A satellite receiver with a built-in compass stands on top of a thin mast on a drone. This part joins the two.
- Mast: a tube of 8 mm outside diameter and 1 mm wall, upright, with a plain end.
- Receiver: 45 g, 76 mm across, with a flat underside 40 mm in diameter, centred on the mast.
- The receiver's lead is 4 mm thick and comes down 17 mm from the mast's axis; it must hang free.
- The receiver must sit square to the mast and keep its heading once set.
- Nothing magnetic may be used near the compass.
- Loads: vibration in flight, and knocks when the craft is loaded into a vehicle.
- Weather, salty dust and rinse water.
- 300 a year.

Aluminium 6061 does not disturb a compass, and the round shape comes off a lathe complete, with its bore square to its top face.

The mast enters a blind bore, 8.1 mm wide and 10 mm deep, which leaves 0.05 mm all round for adhesive. The bore's floor sets the height. The top is a 26 mm disc that gives the receiver 530 mm² of bonding face. It could hardly be wider: the lead's near side hangs 15 mm from the axis, and the disc ends at 13.

Below the disc the outside tapers down to 10 mm at the mouth. That saves weight at the top of the mast and spreads a knock over the joint. The whole part is 18 mm high. Both joints are bonded, so the heading can be set in a jig before the adhesive cures.

The part in build123d (millimetres):

```python
"""Puck seat."""

from build123d import *

MAST_D = 8
SEAT_H, SEAT_D, SEAT_BORE_L = 18, 26, 10


def outline(points, plane=Plane.XY):
    """A flat face through the corners, facing along the plane's normal."""
    area = sum(a[0] * b[1] - a[1] * b[0] for a, b in zip(points, [*points[1:], points[0]]))
    with BuildSketch(plane) as sketch:
        Polygon(*(points if area > 0 else points[::-1]), align=None)
    return sketch.sketch


def half_section(points):
    """Corners (radius, height) of a round piece, to revolve about z."""
    return outline(points, Plane.XZ)


SEAT_SIDE = [(MAST_D / 2 + 1, 0), (MAST_D / 2 + 3, 9), (SEAT_D / 2, SEAT_H - 3), (SEAT_D / 2, SEAT_H)]
SEAT_BORE = MAST_D + 0.1
points = [(0, SEAT_BORE_L), (SEAT_BORE / 2, SEAT_BORE_L), (SEAT_BORE / 2, 0), *SEAT_SIDE, (0, SEAT_H)]

with BuildPart() as part:
    revolve(half_section(points), Axis.Z)

result = part.part
```
